The power receptacle of a servo motor must stand above the frame, with room under it for its leads. Design the stand, 3,000 a year.

Datum: the frame's top, z = 0, under the receptacle's middle; x toward the shaft end. The frame gives a flat band 59 wide, M4 threads 8 deep in a 44.45 square, and an O-ring groove from 51.5 to 56.5 in diameter. Inside the groove are a lead hole with a 22.4 mm grommet at x = -14 and an earth screw at x = 10. You have from x = -37 to 50, and up to 35.6 in height, which keeps the motor with its receptacle within 240.

The receptacle's flange is 57.2 square and 3.2 thick, with holes on the same 44.45 square. Its barrel, 47.6 across, reaches 12 mm down with the solder cups. An O-ring of 2 mm cord goes round the barrel.

Four leads, 4.5 mm thick, need enough spare length to lift the receptacle 40 mm. It must stand immersion, and be earthed through its seat.

Height is set by the leads. At 35 mm there are 23 mm between the frame and the solder cups, and each lead lies there in a loop.

It is a die casting in A380 that parts at the foot. The bore narrows from 51 mm at the foot to 48.6 mm at the top, which gives the draft, clears the barrel and keeps inside the frame's groove. The screw holes are cast too. Receptacle and frame share one hole pattern, so four long M4 screws clamp all three pieces together.

Only the two ends are faced, and the top is counterbored 52.6 mm wide and 1.6 mm deep for the O-ring. Both O-rings lie inside the screws, so the screws need no seal. Outside the upper one the receptacle lies on bare metal, and the four screws bond it and the pedestal to the frame.

The front wall slopes, from x = 41 at the foot to 28.6 at the top. Pockets from below core out the wedge behind it and leave a wall of about 3.5 mm.

The part in build123d (millimetres):

```python
"""Pedestal. Screwed down hard on the frame; the O-rings at both ends lie inside its screws."""

from functools import cache
from math import radians, tan
from build123d import *

CLEARANCE = {3: 3.4, 4: 4.5, 5: 5.5, 6: 6.6, 10: 11.0}
STOCK = 0.5  # on the machined faces of die castings
SEAL_GROOVE_H = 1.6
BAND_HALF = 29.5
POWER = dict(z=-174, side=57.2, t=3.2, pitch=44.45, screw=4, shell=50.8, high=22.2, tpi=18, rear=47.6)  # 32-17P
PEDESTAL_H, PEDESTAL_TOP, PEDESTAL_FRONT, PEDESTAL_WALL, PEDESTAL_R = 35, 57.2, 41, 3.5, 3
PEDESTAL_BACK = 31
PEDESTAL_MOUTH = 51
PEDESTAL_BORE = 48.6
PEDESTAL_POCKETS = ((29, 0, 52, 17.5), (25.8, 15.5, 5.5, 25), (25.8, -15.5, 5.5, 25))  # back, side, width, height
POWER_SEAL_SEAT = 52.6  # outside its O-ring the receptacle lies on bare metal, which earths the pedestal
ABOVE = (Align.CENTER, Align.CENTER, Align.MIN)
BELOW = (Align.CENTER, Align.CENTER, Align.MAX)


def corners(pitch):
    return [(sx * pitch / 2, sy * pitch / 2) for sx, sy in ((1, 1), (-1, 1), (-1, -1), (1, -1))]


def slope(height, angle):
    return abs(height) * tan(radians(angle))


def pedestal_size(z):
    """Front, back and half width of the pedestal at height z."""
    return [foot + (PEDESTAL_TOP / 2 - foot) * z / PEDESTAL_H for foot in (PEDESTAL_FRONT, PEDESTAL_BACK, BAND_HALF)]


def pedestal_outline(z):
    front, back, half = pedestal_size(z)
    with BuildSketch(Plane.XY.offset(z)) as outline:
        with Locations(((front - back) / 2, 0)):
            RectangleRounded(front + back, 2 * half, PEDESTAL_R)
    return outline.sketch


def pedestal_pocket(z, back, y, width):
    """Cores the wedge behind the sloping wall."""
    front, back = pedestal_size(z)[0] - PEDESTAL_WALL, back + slope(z, 2)
    with BuildSketch(Plane.XY.offset(z)) as pocket:
        with Locations(((front + back) / 2, y)):
            RectangleRounded(front - back, width - 2 * slope(z, 2), 0.8)
    return pocket.sketch


def pedestal_core():
    with BuildPart() as core:
        for *place, height in PEDESTAL_POCKETS:
            loft([pedestal_pocket(z, *place) for z in (-STOCK, height)], ruled=True)
        with Locations(*[(x, y, -STOCK) for x, y in corners(POWER["pitch"])]):
            Cone(CLEARANCE[4] / 2 + 0.9, CLEARANCE[4] / 2, PEDESTAL_H + 2 * STOCK, align=ABOVE)
        with Locations((0, 0, -STOCK)):
            Cone(PEDESTAL_MOUTH / 2, PEDESTAL_BORE / 2, PEDESTAL_H + 2 * STOCK, align=ABOVE)
    return core.part


@cache
def pedestal_casting():
    """As it leaves the die, which parts at the foot. z = 0 under the receptacle's middle, x toward the shaft's end."""
    with BuildPart() as pedestal:
        loft([pedestal_outline(-STOCK), pedestal_outline(PEDESTAL_H + STOCK)], ruled=True)
        add(pedestal_core(), mode=Mode.SUBTRACT)
    return pedestal.part


with BuildPart() as pedestal:
    add(pedestal_casting())
    Box(3 * PEDESTAL_TOP, 3 * PEDESTAL_TOP, PEDESTAL_H, align=ABOVE, mode=Mode.INTERSECT)
    with Locations((0, 0, PEDESTAL_H)):
        Cylinder(POWER_SEAL_SEAT / 2, SEAL_GROOVE_H, align=BELOW, mode=Mode.SUBTRACT)

result = pedestal.part
```
